A six-sided control box, 221 mm from its middle to each outer face, stands on a steel plate. Design its front three walls. On each wall u runs right and v up from the plate, in mm.

- M5 threads in the plate: one per wall, at u = −85, 17 mm inside the outer face, driven from above.
- The rear walls meet these at the left and right corners and are joined for good.
- The lift-off top slopes at 45° and starts at v = 230. On both side walls its 5.5 mm screw hole meets your part 210 mm from the middle, at v = 239.
- Front wall: 22 mm lamp (−60, 152); 20 mm inlet with 18.5 mm flats (−60, 98); 12 mm sockets (58, 154) and (−7, 154); network socket 17 × 19 (90, 154); breaker neck 70 × 40 (30, 104) with M4 at ±42.
- Side walls: M32 cable glands at (±40, 57).
- Blanks up to 1 m long. 30 a year.

Three walls of about 255 mm make a strip of some 760 mm, inside the 1 m limit. It is laser cut from 2 mm DC01 with every opening in the flat, then folded twice by 60°. For 30 boxes a year this needs no special tools.

Each wall has a foot tab 30 mm wide, bent inwards, with a 5.5 mm hole for its screw. Being inside, the screws are driven straight down with the top off.

On the two side walls a tab 40 mm wide is bent to the top's 45° slope. Its 6.4 mm hole takes an M5 clinch nut, since 2 mm of sheet is too thin to tap. Slots 2 mm wide beside every tab keep the bends from tearing the wall.

The inlet's hole has two flats, which stop the inlet turning when its nut is tightened. The breaker's opening is 1 mm wider and 1 mm higher than its neck. At the corners the strip ends 0.1 mm short, so the two halves leave a 0.2 mm seam for welding.

The model, in FreeCAD:

```python
"""Box front."""

import math
import FreeCAD as App
import Part
from FreeCAD import Vector

SHEET, BEND_R = 2, 2
BOX_A, BOX_H, TOP_A = 221, 230, 165  # middle to a wall; wall height; middle to the top's edge
BOX_TOP = BOX_H + BOX_A - TOP_A + 1
SEAM = 0.2
TAB_U, TAB_W, TAB_L, TAB_HOLE_A, RELIEF = -85, 30, 26, 204, (2, 6)  # each wall's foot is screwed down from above, beside what the wall carries
SEAT_WALLS, SEAT_W, SEAT_L, SEAT_HOLE = (90, 210, 330), 40, 24, 14  # length and hole from the end of the bend
LAMP_AT, INLET_AT, SERVICE_ATS, NET_AT = (-60, 152), (-60, 98), ((58, 154), (-7, 154)), (90, 154)
INLET_FLATS = 18.5
BREAKER_AT = (30, 104)
BREAKER_NECK = (70, 40, 38)
BREAKER_FIX = 84
GLAND_U = 40
GLAND_V = 57
GLAND_HOLE = 32.3
CLEAR = {3: 3.4, 4: 4.5, 5: 5.5, 6: 6.6, 8: 9}
CLINCH = {4: (5.4, 7.9), 5: (6.4, 8.7)}  # hole, body
X, Y, Z = Vector(1, 0, 0), Vector(0, 1, 0), Vector(0, 0, 1)


def tan(degrees):
    return math.tan(math.radians(degrees))


def swung(x, y, degrees):
    c, s = math.cos(math.radians(degrees)), math.sin(math.radians(degrees))
    return x * c - y * s, x * s + y * c


def wall(azimuth, at=(0, 0)):
    """A place on the outside of the box's wall that faces that way: x to the right, y up, z out."""
    turn = App.Placement(Vector(), App.Rotation(Z, azimuth + 90))
    return turn * App.Placement(Vector(at[0], -BOX_A, at[1]), App.Rotation(X, 90))


GLANDS = [(210, 1), (330, -1), (330, 1), (90, -1), (90, 1), (210, -1)]  # wall and side of each cable gland; 210 and 330 are the side walls, 90 is a rear one
BREAKER_HOLES = [(BREAKER_AT[0] + s * BREAKER_FIX / 2, BREAKER_AT[1]) for s in (-1, 1)]
NET_CUT, PORT_HOLE, LAMP_HOLE, INLET_HOLE = (17, 19), 12.2, 22.3, 20.2
CUTS = {a: [(s * GLAND_U, GLAND_V, GLAND_HOLE, GLAND_HOLE, GLAND_HOLE / 2) for b, s in GLANDS if b == a] for a in (210, 270, 330)}
CUTS[270] += [(*p, d, d, d / 2) for p, d in ((LAMP_AT, LAMP_HOLE), *[(p, PORT_HOLE) for p in SERVICE_ATS], *[(p, CLEAR[4]) for p in BREAKER_HOLES])]
CUTS[270] += [(*INLET_AT, INLET_FLATS + 0.2, INLET_HOLE, INLET_HOLE / 2), (*NET_AT, *NET_CUT, 0.5), (*BREAKER_AT, BREAKER_NECK[0] + 1, BREAKER_NECK[1] + 1, 1)]
WALL_END = (BOX_A - SHEET) * tan(30) - SEAM / 2  # from a wall's middle to the welded seam
TOP_FLAT, TOP_BEND_Z = TOP_A - (BEND_R + SHEET) * tan(22.5), BOX_TOP - SHEET - BEND_R  # the middle of the bend between the top's flat and its 45° slope, the shoulder
SEAT_A = BOX_A - SHEET - BEND_R
SEAT_Z = TOP_FLAT + TOP_BEND_Z - SEAT_A - SHEET * math.sqrt(2)  # the middle of a seat's bend, which lays its tab against the shoulder


def top_seat(azimuth):
    """The hole in that wall's seat, on the face that the shoulder lies on; z points out."""
    turn = App.Placement(Vector(), App.Rotation(Z, azimuth))
    bend = App.Placement(Vector(SEAT_A, 0, SEAT_Z), App.Rotation(Y, 45))
    return turn * bend * App.Placement(Vector(-SEAT_HOLE, 0, BEND_R + SHEET), App.Rotation())


def block(w, h):
    """A rectangle through the sheet, from its outside inwards."""
    return Part.makeBox(w, h, SHEET, Vector(-w / 2, -h / 2, -SHEET))


def cut_out(w, h, r):
    if w <= h == 2 * r:
        hole = Part.makeCylinder(r, SHEET, Vector(0, 0, -SHEET))
        if w < h:
            hole = hole.common(block(w, 2 * h))
        return hole
    hole = block(w, h)
    return hole.makeFillet(r, [e for e in hole.Edges if e.BoundBox.ZLength > SHEET / 2])


def bent_tab(x, z, turn, run, width, u):
    """A bend about (x, z) from a wall that faces +x, and the flat tab that follows it."""
    inner, outer = [], []
    for points, r in ((inner, BEND_R), (outer, BEND_R + SHEET)):
        for degrees in (0, turn / 2, turn):
            dx, dz = swung(r, 0, degrees)
            points.append(Vector(x + dx, u - width / 2, z + dz))
    edges = [
        Part.Arc(*inner).toShape(),
        Part.LineSegment(inner[2], inner[2] + run).toShape(),
        Part.LineSegment(inner[2] + run, outer[2] + run).toShape(),
        Part.LineSegment(outer[2] + run, outer[2]).toShape(),
        Part.Arc(*outer[::-1]).toShape(),
        Part.LineSegment(outer[0], inner[0]).toShape(),
    ]
    return Part.Face(Part.Wire(edges)).extrude(Vector(0, width, 0))


middle = 270

sides = [[swung(a, -WALL_END, middle - 60), swung(a, -a * tan(30), middle), swung(a, a * tan(30), middle), swung(a, WALL_END, middle + 60)] for a in (BOX_A, BOX_A - SHEET)]
plan = [Vector(x, y, 0) for x, y in sides[0] + sides[1][::-1]]
half = Part.Face(Part.makePolygon(plan + plan[:1])).extrude(Vector(0, 0, BOX_H))
for side, radius in zip(sides, (BEND_R + SHEET, BEND_R)):
    half = half.makeFillet(radius, [e for e in half.Edges if min(math.dist((e.CenterOfMass.x, e.CenterOfMass.y), p) for p in side[1:3]) < 0.01])

for a in (middle - 60, middle, middle + 60):
    holes = []
    for (u, v), wide, bend in [((TAB_U, 0), TAB_W, BEND_R + SHEET)] + [((0, BOX_H), SEAT_W, BOX_H - SEAT_Z)] * (a in SEAT_WALLS):
        holes.append(block(wide, 2 * bend).transformed(wall(a, (u, v)).toMatrix()))
        for s in (-1, 1):
            at = (u + s * (wide + RELIEF[0]) / 2, v)
            holes.append(block(RELIEF[0], 2 * RELIEF[1]).transformed(wall(a, at).toMatrix()))
    for u, v, *size in CUTS[a]:
        holes.append(cut_out(*size).transformed(wall(a, (u, v)).toMatrix()))
    half = half.cut(holes)

    x, z = BOX_A - SHEET - BEND_R, BEND_R + SHEET
    tab = bent_tab(x, z, -90, Vector(BOX_A - TAB_L - x, 0, 0), TAB_W, TAB_U)
    half = half.fuse(tab.rotated(Vector(), Z, a)).removeSplitter()
    half = half.cut(Part.makeCylinder(CLEAR[5] / 2, SHEET, Vector(*swung(TAB_HOLE_A, TAB_U, a), 0)))

    if a in SEAT_WALLS:
        dx, dz = swung(SEAT_L, 0, 135)
        seat = bent_tab(SEAT_A, SEAT_Z, 45, Vector(dx, 0, dz), SEAT_W, 0)
        half = half.fuse(seat.rotated(Vector(), Z, a)).removeSplitter()
        hole = Part.makeCylinder(CLINCH[5][0] / 2, SHEET, Vector(0, 0, -SHEET))
        half = half.cut(hole.transformed(top_seat(a).toMatrix()))

result = half.removeSplitter()
Part.show(result)
```
